Adjustable pliers slide their pivot along a slot. This part locks it there and lets go when a thumb button is pressed. Take the tops of the slot's rails as zero, front positive.

The slot is 8.4 mm wide through 6.75 mm of steel. Across both rails run channels at 3.1 mm pitch, 1.7 mm wide and 1.25 mm deep, the loaded flank overhanging by 7°. At the end settings the slot's ends are 9.35 mm from the pivot and serve as the slide's stops.

In front, the swinging hub has a pocket 18.6 mm across with its floor at +3.5, round a 9 mm boss, and 0.5 mm radii where the floor meets the walls. It pushes with 2.2 kN along the slot or up to 4 kN across it, the latter shared with a fixed block, 9.8 mm long, that fills the slot's middle up to −1.4.

The button is a cup of 18.6 mm bore. Its floor rests at −11.15, and its rim, between −8.35 and −9.55, can be closed inward by 0.7 mm. The stroke is 1.5 mm. Make 100,000 a year, greased.

The hub may turn while it pushes, so the body is a ring, 18.4 mm across and 2 mm thick, bored 9.4 mm to clear the boss. Resting on the rails, it has exactly the 1.5 mm of lift before it meets the pocket's floor.

Four ribs at 3.1 mm pitch stand 1 mm high, so the full stroke clears the rails by 0.5 mm. Their flanks are undercut by 7°, and the load pulls them deeper. Both flanks are alike, so the part cannot be fitted backwards. A 0.25 mm radius eases each root.

Two legs, 8.2 mm wide, pass either side of the block. Flats 18 mm apart on their outer faces meet the slot's ends 0.35 mm past the end settings. A notch in each leg takes the cup's closed rim.

Undercuts, flats and notches would be slow to machine, so it is metal injection moulded in 42CrMo4 with side cores, and hardened through to 48 HRC.

CAD program (CadQuery, mm):

```python
"""Tongue. A ribbed ring with two legs that key it in the slot and carry the button; x runs along the slot. It is the same either way round."""

from math import radians, tan
import cadquery as cq

HALF_THICK = 6.75  # 13.5 over the joint
ROOT_ROUND = 0.5  # radius in the corners of the hub's pocket; the ring's chamfers clear it
SLOT_WIDTH = 8.4
PITCH = 3.1
TONGUE_D = 18.4
LEG_SPAN = 18
UNDERCUT = 7
BOSS_D = 9
PLAY = 0.2
LEAD_IN = 0.5
TONGUE_THICK, STROKE = 2, 1.5
TONGUE_RIBS, TONGUE_RIB_WIDTH, TONGUE_RIB_HIGH, TONGUE_RIB_ROUND = 4, 1.4, 1, 0.25  # rounded at tip and root
LEG_IN, LEG_CORNER, MOULD_DRAFT = 5, 1.2, 0.5
BUTTON_HIGH = 4
BUTTON_FLOOR = 1.2
LIP_HIGH, LIP_IN = 1.2, 0.7  # the button's rim is closed into a notch in each leg
SKIRT_BORE = TONGUE_D + PLAY
TONGUE_BORE = BOSS_D + 2 * PLAY
KEY_WIDTH = SLOT_WIDTH - PLAY
BUTTON_Z = -HALF_THICK - STROKE - PLAY / 2
LIP_Z, THUMB_Z = BUTTON_Z - LIP_HIGH, BUTTON_Z - BUTTON_HIGH
LEG_Z = THUMB_Z + BUTTON_FLOOR


def leg_window():
    """The room between the tongue's legs."""
    end = LEG_IN - LEG_Z * tan(radians(MOULD_DRAFT))
    return (
        cq.Workplane("XZ", origin=(0, TONGUE_D, 0))
        .polyline([(-LEG_IN, 0), (LEG_IN, 0), (end, LEG_Z), (-end, LEG_Z)])
        .close()
        .extrude(2 * TONGUE_D)
    )


radius, tip, lean = TONGUE_D / 2, TONGUE_RIB_WIDTH / 2, TONGUE_RIB_HIGH * tan(radians(UNDERCUT))
lip, skirt = SKIRT_BORE / 2 - LIP_IN, SKIRT_BORE / 2

# round blank for ring and legs, its seam on +y between two ribs and clear of the legs
blank = cq.Workplane(cq.Plane((0, 0, LEG_Z), (0, 1, 0), (0, 0, 1))).cylinder(
    TONGUE_THICK - LEG_Z, radius, centered=(True, True, False)
)

legs = (
    cq.Workplane("XY", origin=(0, 0, LEG_Z))
    .box(2 * TONGUE_D, KEY_WIDTH, -LEG_Z, centered=(True, True, False))
    .intersect(blank)
    .edges("|Z")
    .fillet(LEG_CORNER)
    .faces("<Z")
    .edges()
    .chamfer(LEAD_IN)
)
# notch for the button's lip
notch = (
    cq.Workplane("XZ")
    .polyline([(skirt, LIP_Z), (skirt, BUTTON_Z + LIP_HIGH), (lip, BUTTON_Z + PLAY), (lip, BUTTON_Z)])
    .close()
    .revolve(360, (0, 0, 0), (0, 1, 0))
)
# flats that face the slot's ends and run out in the notch
flats = (
    cq.Workplane("XY", origin=(0, 0, BUTTON_Z))
    .rarray(LEG_SPAN + TONGUE_D, 1, 2, 1)
    .box(TONGUE_D, KEY_WIDTH, -BUTTON_Z, centered=(True, True, False))
)
legs = legs.cut(notch).cut(flats).cut(leg_window())

half = TONGUE_RIBS * PITCH / 2
flank = [(-tip + lean, 0), (-tip, -TONGUE_RIB_HIGH), (tip, -TONGUE_RIB_HIGH), (tip - lean, 0)]
profile = [((i + 0.5) * PITCH - half + x, z) for i in range(TONGUE_RIBS) for x, z in flank]
ring = (
    cq.Workplane("XZ", origin=(0, TONGUE_D, 0))
    .polyline([(-TONGUE_D, TONGUE_THICK), (-TONGUE_D, 0), *profile, (TONGUE_D, 0), (TONGUE_D, TONGUE_THICK)])
    .close()
    .extrude(2 * TONGUE_D)
    .edges("|Y")
    .filter(lambda e: abs(e.Center().x) < half)
    .fillet(TONGUE_RIB_ROUND)
    .intersect(blank)
)
bore = cq.Workplane("XY", origin=(0, 0, -TONGUE_D)).circle(TONGUE_BORE / 2).extrude(2 * TONGUE_D)
tongue = ring.union(legs).cut(bore).faces(">Z").edges().chamfer(ROOT_ROUND)

result = tongue
```
